A plate is wanted that joins the motor of a hammer drill to its gears and closes the grease chamber. Datum: the motor's axis and front face, positive toward the gears.

- Motor: 42 mm across, with a boss of 17.5 mm, 4.5 mm high, and two M4 threads 29 mm apart, level with the axis.
- Layshaft: parallel, 24 mm below. Its rear ball bearing, 19 mm outside and 6 mm wide, lies from 1.5 to 7.5. The gear mesh depends on the 24 mm.
- The bearing's outer ring takes up to 240 N toward the motor, pulsing 4,000 times a minute.
- A gear turns from 8.5 on.
- Two plastic housing halves hold the plate at its edge. Inside them there is room for 50 mm of width, 30 mm above the motor's axis and 43 mm below.
- Grease must not pass through the bearing to the motor.

Make 30,000 a year.

The distance between motor and layshaft matters most, so one metal part carries both. It is die-cast in A380, and the motor's register, 17.55 mm, and the bearing seat are bored in one set-up.

The outline is two rounds, of 24 mm radius about the motor and 15 mm about the layshaft, joined by tangents. The plate is 3 mm thick. A rim 2 mm high on the gear side, set 2 mm in from the edge, centres it in the housing. Straight flanks would drag in the die, so both have 2° of draft from the root up, which takes 0.07 mm off each at the tip. The root keeps its full size, and there the housing centres the plate.

The bearing needs 6 mm of depth, so a boss stands 4.5 mm out toward the gears, with 2.8 mm of wall, and ends 1 mm short of the gear. The seat is blind: 1.2 mm of floor keeps grease from the motor. A relief of 15 mm across, 0.3 mm deep, keeps the floor off the turning inner ring. The outer ring rests on the step round it, and 240 N there makes only 2.2 MPa.

Two 4.5 mm holes take the motor's screws.

The model, in CadQuery:

```python
"""Base plate. z = 0 is the plate's face toward the gears, from which rim and boss stand out to -z;
z points to the motor, whose front face lies at z = 3, and x points down from its axis to the layshaft."""

import math
import cadquery as cq

LAY_Z, MOTOR_Z = -30, -6  # layshaft and motor
REAR_BEARING = (6, 19, 6)
MOTOR_SCREWS = 29
PLATE_R, PLATE_T, PLATE_MOUTH, MOTOR_REGISTER = (24, 15), 3, -4.5, 17.55  # radii about motor and layshaft; the bearing seat's mouth


def plate_outline(less=0):
    """Two rounds, about the motor and the layshaft, and their tangents."""
    (big, small), apart = (r - less for r in PLATE_R), MOTOR_Z - LAY_Z
    lean = math.acos((big - small) / apart)
    c, s = math.cos(lean), math.sin(lean)
    return (
        cq.Workplane("XY")
        .moveTo(big * c, big * s)
        .threePointArc((-big, 0), (big * c, -big * s))
        .lineTo(apart + small * c, -small * s)
        .threePointArc((apart + small, 0), (apart + small * c, small * s))
        .close()
    )


apart, (_, seat, width) = MOTOR_Z - LAY_Z, REAR_BEARING
plate = plate_outline().extrude(PLATE_T, taper=2)

# a rim that centres it in the housing by its root; both flanks have draft
rim = plate_outline(2).extrude(-2, taper=2).cut(plate_outline(4).extrude(-2, taper=-2))
plate = plate.union(rim)

boss = cq.Solid.makeCone(seat / 2 + 2.8, seat / 2 + 3, -PLATE_MOUTH, cq.Vector(apart, 0, PLATE_MOUTH))
plate = plate.union(cq.Workplane(obj=boss))

# blind, to keep the grease from the motor
mouth = cq.Workplane("XY", origin=(apart, 0, PLATE_MOUTH))
plate = plate.cut(mouth.circle(seat / 2 - 2).extrude(width + 0.3))
plate = plate.cut(mouth.circle(seat / 2).extrude(width))

plate = (
    plate.faces(">Z")
    .workplane(origin=(0, 0, 0))
    .hole(MOTOR_REGISTER)
    .rarray(1, MOTOR_SCREWS, 1, 2)
    .hole(4.5)
)

result = plate
```
